- Fixes a camera of up to 5 kg to the bar of a motorised head, and stays on the bar when the camera is off.
- Camera thread: 1/4-20 UNC. It should enter the camera by 4.5 mm.
- Bar: 6.4 mm thick where the screw passes, with a slot 5.5 wide. Round the slot, its underside has a recess 21 wide and 0.6 deep, and the screw pulls against the recess's floor. One end of the slot is tapped 1/4-20, so the screw can be put in there.
- Rubber pads hold the camera 7.1 mm above the face that this part pulls against.
- Below, it is joined for good to a hand knob with a hub 20 across and a hole 8 across, 7.5 deep.
- Hand torque: up to 1.5 N m, many times a day, outdoors too.
- 1,200 a year.

This is a round part that is worn by daily use, so it is turned from 303 stainless bar.

From the collar's face the length follows from the stack: 7.1 mm to the camera and 4.5 into it make 11.6. The first 6.8 mm are a plain neck, 4.6 mm across, and the last 4.8 carry the thread. Since the bar is 6.4 mm thick, the thread stands wholly above it. The neck then slides freely in the 5.5 mm slot, while the 6.35 mm thread can't drop through.

At 1.5 N m the screw pulls with about 1.5 / (0.2 x 0.00635) = 1,200 N. That is 71 MPa of tension in the neck, well within the steel.

The collar is 20 mm across and 2 mm thick, to match the knob's hub and spread the pull on soft aluminium. The stub below is 8.04 mm across and 7 long, a press fit in the knob.

The model, in build123d:

```python
"""Camera screw. Z = 0 bears in the bar's recess; the tip is 1/4-20 UNC."""

from build123d import *

CAMERA_D = 6.35
LEAD_IN = 0.3
KNOB_HUB_D = 20
COLLAR_T = 2
STUB_D = 8
STUB_L = 7
STUB_PRESS = 0.04
SCREW_NECK_D = 4.6
SCREW_NECK_L = 6.8
SCREW_TIP_L = 4.8


def turned(profile, mode=Mode.ADD):
    """Revolves the closed profile (diameter, z) about Z."""
    revolve(Face(Wire.make_polygon([(d / 2, 0, z) for d, z in profile])), Axis.Z, mode=mode)


def camera_screw_profile():
    stub, c, tip = STUB_D + STUB_PRESS, LEAD_IN, SCREW_NECK_L + SCREW_TIP_L
    ramp = (CAMERA_D - SCREW_NECK_D) / 2
    return [(stub - 2 * c, -COLLAR_T - STUB_L), (stub, c - COLLAR_T - STUB_L), (stub, -COLLAR_T), (KNOB_HUB_D, -COLLAR_T), (KNOB_HUB_D, 0), (SCREW_NECK_D, 0),
            (SCREW_NECK_D, SCREW_NECK_L), (CAMERA_D, SCREW_NECK_L), (CAMERA_D, tip - ramp), (SCREW_NECK_D, tip)]


profile = camera_screw_profile()
with BuildPart() as screw:
    turned([(0, profile[0][1]), *profile, (0, profile[-1][1])])

result = screw.part
```
